Behind the right shoulder of a robotic mower's cover, a grille closes a leaf-shaped pocket through which the hull breathes and water drains. Datum: the lawn under the axle's middle; x rearward, y right, z up.
- The pocket's inner edge is an arc through (14, 90), (60, 85) and (104, 85); its outer edge runs through (17, 101), (62, 99) and (104, 90). Both are taken at z 185; from there the pocket's sides widen upward by 1 degree.
- Its floor is at z 214 at x 60 and falls rearward at 19 degrees.
- A slot in the floor, 50 x 5 mm, is centred at (52, 92).
- The cover's face steps down from the inner to the outer edge: from about 250 to 233 at x 14, 239 to 221 at x 60, and 214 to 207 at x 104. The grille follows that step.
- Fingers and twigs must not reach the slot.
- Full sun and rain; 30,000 a year.

Since the pocket fixes the outline, the design work lies in the bars and the way for air and water. The grille is moulded in ASA for the sun, and drops in from above with 0.15 mm of play, enough for glue.

It is a shallow tray with a rim and floor of about 1.5 mm. Eight bars cross it at a 10 mm pitch, slanted by 20 degrees. They are about 2 mm thick at their foot and thinner toward the top, so that the mould draws straight up. Their tops follow the cover's step and stand 0.5 mm proud of it.

The closed floor keeps twigs out. The bars part the tray into nine cells, and each has a hole through the floor, 2.5 to 3 mm wide, for air and rain. Five of the holes lie above the pocket's slot. With these alone, rain would stand up to about 9 mm deep in the front cell and the three at the rear. The holes of those four, at (23, 92), (83, 92), (92, 90) and (99, 88), lie beyond the slot, so the cover's designer is asked for a 4 mm hole in the pocket's floor under each. Until the floor has them, these four cells do not drain. A small flat on the outer edge sinks the gate's mark below the surface.

CAD program (FreeCAD, mm):

```python
"""Vent grille right."""

import math

import FreeCAD as App
import Part
from FreeCAD import Vector

DRAFT = 1
DOME = [(-320, 143, 48, 5, 0, 0), (-280, 190, 47, 5, 0, 0), (-230, 224, 39, 4, 0, 5), (-160, 257, 31, 3, 4, 12), (-80, 271, 23, 2, 9, 14),
        (0, 268, 17, 2, 13, 14), (60, 252, 16, 3, 12, 14), (110, 227, 20, 8, 3, 14), (145, 192, 32, 13, 0, 14), (172, 149, 49, 16, 0, 14)]
CROWN, SHOULDERS, VALLEY = None, 4, 5  # the columns of DOME that lower a patch
SEAM = [(-316, 0), (-305, 54), (-271, 103), (-211, 141), (-133, 153), (-56, 151), (25, 144), (92, 132), (134, 101), (159, 57), (170, 0)]
CREASE = [(-308, 0), (-298, 51), (-267, 96), (-215, 124), (-143, 121), (-63, 106), (17, 88), (82, 83), (122, 80), (145, 48), (154, 0)]
CREASE_WIDTH = [3, 3, 3, 4, 6, 7, 9, 8, 5, 4, 4]
HORSESHOE = [(-302, 0), (-293, 44), (-270, 72), (-237, 73), (-201, 67), (-167, 62), (-139, 58), (-117, 49), (-102, 36), (-94, 19), (-92, 0)]
HORSESHOE_WIDTH = 6
VENT_INNER, VENT_OUTER = [(14, 90), (60, 85), (104, 85)], [(17, 101), (62, 99), (104, 90)]
VENT_FLOOR, VENT_SLOPE, VENT_BARS, VENT_PITCH = (60, 92, 214), 19, 8, 10
VENT_GATE = (20, 101.4, 232)  # a small flat sinks the gate
VENT_TAIL_DRAINS = [(92, 90), (99, 88)]  # of the last two cells, where the pocket narrows
PANEL_AT, PANEL_SLOPE = (-179, 0, 237), 16
PANEL = App.Placement(Vector(*PANEL_AT), App.Rotation(Vector(0, 1, 0), -PANEL_SLOPE))
BEZEL_L = 140
BEZEL_W = 80
BEZEL_H = 4
UP = Vector(0, 0, 1)


def tan(degrees):
    return math.tan(math.radians(degrees))


def curve(xs, values):
    """The cubic spline through the values, as a function of x."""
    steps = [b - a for a, b in zip(xs, xs[1:])]
    rates = [(b - a) / h for a, b, h in zip(values, values[1:], steps)]
    bends = [0] * len(xs)
    for _ in range(30):
        for i in range(1, len(steps)):
            bends[i] = (6 * (rates[i] - rates[i - 1]) - steps[i - 1] * bends[i - 1] - steps[i] * bends[i + 1]) / (2 * (steps[i - 1] + steps[i]))

    def value(x):
        i = min(max(sum(knot <= x for knot in xs) - 1, 0), len(steps) - 1)
        a, b = x - xs[i], xs[i + 1] - x
        return values[i] + rates[i] * a - a * b * (bends[i] * (steps[i] + b) + bends[i + 1] * (steps[i] + a)) / (6 * steps[i])
    return value


def stations(count):
    return [i / 3 for i in range(3 * count - 2)]


def half_ring(rows):
    """Points on the smooth, symmetric loop through the rows: three to a row."""
    flipped = [(x, -y) for x, y in rows]
    loop = flipped[:0:-1] + rows + flipped[-2::-1]
    x, y = [curve(range(1 - len(rows), 2 * len(rows) - 1), column) for column in zip(*loop)]
    return [Vector(x(t), y(t), 0) for t in stations(len(rows))]


def along(points):
    """The direction of a half ring at each point."""
    return [Vector(0, 1, 0), *((b - a).normalize() for a, b in zip(points, points[2:])), Vector(0, -1, 0)]


def inset(points, by):
    widths = by if isinstance(by, list) else [by] * len(points)
    return [p + way.cross(UP).normalize() * width for p, way, width in zip(points, along(points), widths)]


def level(points, z):
    return [Vector(p.x, p.y, z) for p in points]


def mixed(a, b, share):
    return [p + (q - p) * share for p, q in zip(a, b)]


def sunk(bands, depth):
    """Bands of half rings, listed from the outside upward, moved into the wall by depth."""
    rings = [bands[0][0], *(r for band in bands for r in band[1:])]
    moved = []
    for k, points in enumerate(rings):
        row = []
        for i, way in enumerate(along(points)):
            normals = [(b[i] - a[i]).cross(way).normalize() for a, b in zip(rings[max(k - 1, 0):k + 1], rings[max(k, 1):k + 2])]
            row.append(points[i] - (normals[0] + normals[-1]) * (depth / (1 + normals[0].dot(normals[-1]))))
        moved.append(row)
    starts = [sum(len(band) - 1 for band in bands[:k]) for k in range(len(bands))]
    return [moved[start:start + len(band)] for start, band in zip(starts, bands)]


def ring(points):
    """The closed wire of a half ring and its mirror image."""
    right = [Vector(p.x, p.y if 0 < i < len(points) - 1 else 0, p.z) for i, p in enumerate(points)]
    left = [Vector(p.x, -p.y, p.z) for p in right[::-1]]
    edges = []
    for half in (right, left):
        spline = Part.BSplineCurve()
        spline.interpolate(Points=half, Parameters=[float(i) for i in range(len(half))],
                           InitialTangent=Vector(0, half[1].y, 0), FinalTangent=Vector(0, -half[-2].y, 0))
        edges.append(spline.toShape())
    return Part.Wire(edges)


def hull(*parts):
    """A solid skinned over half rings. A band of rings is one smooth face, a single ring is joined straight to its neighbours; the first and the last are flat."""
    bands = []
    for part in parts:
        band = [part] if isinstance(part[0], Vector) else part
        if bands and bands[-1][-1] is not band[0]:
            bands.append([bands[-1][-1], band[0]])
        bands.append(band)
    faces = [face for band in bands if len(band) > 1 for face in Part.makeLoft([ring(r) for r in band], False, len(band) == 2, False, 8).Faces]
    skin = Part.Compound([Part.Face(ring(bands[0][0])), *faces, Part.Face(ring(bands[-1][-1]))])
    skin.sewShape()
    return Part.makeSolid(skin.Shells[0])


def rib(length, width, z0, z1, draft=DRAFT):
    """A rib of that size at its root z0, which narrows toward z1."""
    less = (z1 - z0) * tan(draft)
    x, y = length / 2, width / 2
    wedge = Part.makeWedge(-x, z0, -y, less - y, less - x, x, z1, y, y - less, x - less)
    return wedge.rotated(Vector(0, 0, 0), Vector(1, 0, 0), 90)


def peg(d, z0, z1, at=(0, 0), draft=DRAFT):
    """A round boss or core pin: d across at its free end z1, and wider toward its root z0."""
    length = abs(z1 - z0)
    return Part.makeCone(d / 2 + length * tan(draft), d / 2, length, Vector(*at, z0), Vector(0, 0, z1 - z0))


def above(plane, height=0):
    """All that lies more than height above a plane."""
    return Part.makeBox(1000, 1000, 500 - height, Vector(-500, -500, height)).transformed(plane.toMatrix())


DOME_COLUMNS = [curve([row[0] for row in DOME], column) for column in zip(*DOME)]


def dome_z(x, y, patch=CROWN):
    top, square, fourth = (column(x) for column in DOME_COLUMNS[1:4])
    return top - square * (y / 100) ** 2 - fourth * (y / 100) ** 4 - (max(DOME_COLUMNS[patch](x), 0) if patch else 0)


def on_dome(points, patch=CROWN):
    return [Vector(p.x, p.y, dome_z(p.x, p.y, patch)) for p in points]


def panel_ring(grow, z):
    """The bezel's oval, with a point in line with each of the horseshoe's."""
    r, reach = BEZEL_W / 2 + grow, (BEZEL_L - BEZEL_W) / 2
    points = []
    for turn in map(curve(range(11), [0, 24, 48, 76, 105, 135, 160, 185, 208, 230, 250]), stations(len(HORSESHOE))):
        angle = math.radians(min(turn, 90) + max(turn - 160, 0))
        points.append(Vector(-r * math.cos(angle) + reach * (min(max(turn - 90, 0), 70) / 35 - 1), r * math.sin(angle), z))
    return [PANEL.multVec(p) for p in points]


def cover_bands():
    """The cover's outside, from the seam up: shoulders, step, crown, horseshoe, valley and the bezel's seat."""
    seam, crease, shoe = half_ring(SEAM), half_ring(CREASE), half_ring(HORSESHOE)
    crease_width = curve(range(len(CREASE)), CREASE_WIDTH)
    foot = inset(crease, [-crease_width(t) for t in stations(len(CREASE))])
    floor, seat = inset(shoe, HORSESHOE_WIDTH), panel_ring(1, -BEZEL_H)
    shoulders = [on_dome(mixed(seam, foot, k / 4), SHOULDERS) for k in range(5)]
    crown = [on_dome(mixed(crease, shoe, k / 8)) for k in range(9)]
    misfit = [p - q for p, q in zip(seat, on_dome(seat, VALLEY))]
    valley = [[p + m * (k / 4) ** 2 for p, m in zip(on_dome(mixed(floor, seat, k / 4), VALLEY), misfit)] for k in range(5)]
    return [shoulders, [shoulders[-1], crown[0]], crown, [crown[-1], valley[0]], valley, [valley[-1], panel_ring(-14, -BEZEL_H)]]


def under_cover(depth):
    """All that lies more than depth under the cover's outside."""
    bands = sunk(cover_bands(), depth)
    return hull(level(inset(bands[0][0], 1), 100), *bands)


def vent_pocket(grow=0):
    def leaf(z, out):
        inner, outer = ([Vector(x + out * (k - 1), y + way * out, z) for k, (x, y) in enumerate(edge)] for edge, way in ((VENT_INNER, -1), (VENT_OUTER, 1)))
        return Part.Wire([Part.Arc(*inner).toShape(), Part.makeLine(inner[2], outer[2]), Part.Arc(*outer[::-1]).toShape(), Part.makeLine(outer[0], inner[0])])
    floor = App.Placement(Vector(*VENT_FLOOR), App.Rotation(Vector(0, 1, 0), VENT_SLOPE))
    return Part.makeLoft([leaf(185, grow), leaf(265, grow + 80 * tan(DRAFT))], True, True).common(above(floor, -grow))


def vent_drains():
    """One hole for each cell between the bars and at their ends."""
    row = [(VENT_OUTER[0][0] + (k + 0.6) * VENT_PITCH, VENT_FLOOR[1]) for k in range(VENT_BARS - 1)]
    return [peg(2.5, 240, 198, at, 0.5) for at in row + VENT_TAIL_DRAINS]


x0 = VENT_OUTER[0][0] + VENT_PITCH - 1
grille = vent_pocket(-0.15).common(under_cover(-0.5))
cells = vent_pocket(-1.6)
bar = rib(2.3, 50, 195, 260, draft=0.55).rotated(Vector(0, 0, 0), Vector(0, 0, 1), -20)
bars = [bar.translated(Vector(x0 + k * VENT_PITCH, VENT_FLOOR[1], 0)) for k in range(VENT_BARS)]
grille = grille.cut(cells.cut(bars))
gate = App.Placement(Vector(*VENT_GATE), App.Rotation(Vector(1, 0, 0), -90 - DRAFT))
grille = grille.cut([*vent_drains(), above(gate)])

result = grille
Part.show(result)
```
